Background: the rotor shaft of a 20 W servo motor, turning at up to 5,000 rpm. Z runs back from the motor's mounting face.

- Output end 6 h6, plain, from Z -20 to Z -3.
- Front bearing 6 x 19 x 6 mm at Z 1 to 7, pressed on from the front; its inner ring is 10.2 mm across.
- A bonded ring, bore 6.03 mm, slides over the output end and sits at Z -2 to 1.
- Rotor parts with an 8 mm bore are bonded at Z 12.3 to 47.7. They slide on from the rear and need a stop.
- Rear bearing 6 x 15 x 5 mm at Z 81 to 86, pressed on from the rear; inner ring 8.9 mm across, corner radius at least 0.2 mm.
- Loads: 100 N across at Z -10, 40 N along, 0.2 N m.
- The bending reverses every turn, for 10,000 h.
- 20,000 a year.

Rotating bending decides this part. The rear bearing takes 100 x 14 / 79.5 = 17.6 N, so the moment behind the front bearing is 17.6 x 76.5 = 1,350 N mm. On 6 mm that is 63 MPa, and about 110 MPa in an R0.25 fillet, against some 250 that C45 endures. There are no grooves to spoil that margin.

One 9 mm shoulder, from Z 7 to Z 12.3, stops both the front bearing and the rotor parts, so bar of that size is enough. From there the diameters fall toward both ends, so each piece goes on from its own end. The rotor seat is 7.97 mm, which leaves a glue line in the 8 mm bores; the tail is 7.8 mm.

The bearing seats are ground to 6.005 mm for a light press, the output end to 5.995. At the rear bearing the fillet is only R0.15, so that the ring's corner clears it and seats on the face.

The model, in CadQuery:

```python
"""Shaft."""

import math
import cadquery as cq

BOSS_H = 2
BEARING_W = 6
REAR_BEARING_W = 5
FRONT_BEARING_Z, REAR_BEARING_Z = 1, 81
SHAFT_OUT, SHAFT_CHAMFER = 20, 0.5
SHAFT_END_D = 5.995  # 6 h6
JOURNAL_D = 6.005  # 6 k5
SHOULDER_D, SHOULDER_R, TAIL_D = 9, 0.25, 7.8  # the front bearing and the rotor stop on the shoulder, the rear bearing on the tail
TAIL_R = 0.15  # under the 696's corner, which is 0.2 at least
CENTRE_D = 2.5  # the centre hole in the rear end
ROTOR_SEAT_D = 7.97
SHOULDER_Z = FRONT_BEARING_Z + BEARING_W
SHAFT_STEP_Z = -BOSS_H - SHAFT_CHAMFER
SHAFT_TAIL_Z = REAR_BEARING_Z + REAR_BEARING_W
MAGNET_L = 30
MAGNET_Z = 15
CORE_L = 30.4
BALANCE_T = 2.5
CORE_Z = MAGNET_Z - (CORE_L - MAGNET_L) / 2
ROTOR_SEAT_Z, ROTOR_SEAT_END = CORE_Z - BALANCE_T, CORE_Z + CORE_L + BALANCE_T


def section(*points):
    """Half the section of a round piece, through points (diameter, z)."""
    return cq.Workplane("XZ").polyline([(d / 2, z) for d, z in points]).close()


def rim(shape, z, d):
    """The circular edge at height z whose diameter is nearest to d."""
    return min((e for e in shape.edges("%CIRCLE").vals() if abs(e.Center().z - z) < 0.01), key=lambda e: abs(2 * e.radius() - d))


tip, end = -SHAFT_OUT, SHAFT_TAIL_Z
shaft = section(
    (0, tip), (SHAFT_END_D - 2 * SHAFT_CHAMFER, tip), (SHAFT_END_D, tip + SHAFT_CHAMFER), (SHAFT_END_D, SHAFT_STEP_Z), (JOURNAL_D, SHAFT_STEP_Z),
    (JOURNAL_D, SHOULDER_Z), (SHOULDER_D, SHOULDER_Z), (SHOULDER_D, ROTOR_SEAT_Z), (ROTOR_SEAT_D, ROTOR_SEAT_Z), (ROTOR_SEAT_D, ROTOR_SEAT_END),
    (TAIL_D, ROTOR_SEAT_END + SHAFT_CHAMFER), (TAIL_D, REAR_BEARING_Z), (JOURNAL_D, REAR_BEARING_Z), (JOURNAL_D, end - SHAFT_CHAMFER),
    (JOURNAL_D - 2 * SHAFT_CHAMFER, end), (CENTRE_D, end), (0, end - CENTRE_D / 2 / math.tan(math.radians(30))),
).revolve(360, (0, 0, 0), (0, 1, 0))
shaft = shaft.newObject([rim(shaft, SHOULDER_Z, JOURNAL_D), rim(shaft, ROTOR_SEAT_Z, ROTOR_SEAT_D)]).fillet(SHOULDER_R)
shaft = shaft.newObject([rim(shaft, REAR_BEARING_Z, JOURNAL_D)]).fillet(TAIL_R)

result = shaft
```
